The cover over a welding robot's wrist motor is a cast trough with one open end, which faces a flat wall of the wrist. Dust and spatter must not get in there.

- Cover's end: 88 mm wide at the rim, 38.5 mm high, wall 3.5 mm, lower corners rounded 12 mm. Its sides lean in about 1.3 mm towards the bottom.
- Gap from cover to wall when fitted: 2.7 mm.
- The cover comes up from below, standing 2 mm further from the wall, then slides forward. Nothing may be scraped off on the way.
- A rubber gasket, 2 mm thick before it is squeezed to 1.5, lies along the cover's rim and meets this seal at both upper ends.
- The cast faces are painted and not machined at this end.
- 800 a year; it should cost pennies.

An unmachined gap wants something soft, so I use closed-cell foam, which takes up uneven paint and casting and soaks up no oil. At 4 mm thick it is squeezed by a third in the 2.7 mm gap. While the cover stands 2 mm back the gap is 4.7 mm, so the foam passes the wall untouched.

The shape is a U, 86 mm wide and 37.5 mm high, cut from sheet on a steel-rule die. It is set back 1 mm at the rim, nearly flush lower down where the cover's sides lean in, and 0.5 mm at the bottom, so that little of it meets spatter. Its legs are 5 mm wide, more than the 3.5 mm wall, so that they still cover it where it leans inwards. The bottom strip is 4 mm.

The upper ends stop 0.5 mm below the cover's rim, level with the gasket's uncompressed face, so the two meet at the corners. The strip is glued to the cover and comes off with it.

CAD program (CadQuery, mm):

```python
"""Wrist end seal. Glued to the motor cover's open end, it presses on the head."""

import cadquery as cq

GASKET_SHEET = 2
FOAM_SHEET, FOAM = 4, 2.7  # closed-cell, as cut, and squeezed by a third

WRIST_OUTER = -54
HEAD_REAR = 158
MOTOR_BOX = (42, HEAD_REAR, WRIST_OUTER, 34)
MOTOR_BOX_FACE = -60
MOTOR_COVER_BOTTOM = -100
MOTOR_COVER_WALL = 3.5
MOTOR_COVER_END = HEAD_REAR - FOAM
WRIST_SEALS = (MOTOR_BOX[0] + 1, MOTOR_BOX[1], MOTOR_BOX[2] + 1, MOTOR_BOX[3] - 1)  # set back in their seams

(y0, y1), top, bottom, width = WRIST_SEALS[2:], MOTOR_BOX_FACE - GASKET_SHEET, MOTOR_COVER_BOTTOM + 0.5, MOTOR_COVER_WALL + 0.5

opening = (
    cq.Workplane("XY", origin=(MOTOR_COVER_END, y0 + 5, bottom + width))
    .box(FOAM_SHEET, y1 - y0 - 10, top - bottom - width, centered=False)
    .edges("|X and <Z")
    .fillet(8)
)

result = (
    cq.Workplane("XY", origin=(MOTOR_COVER_END, y0, bottom))
    .box(FOAM_SHEET, y1 - y0, top - bottom, centered=False)
    .edges("|X and <Z")
    .fillet(12)
    .cut(opening)
)
```
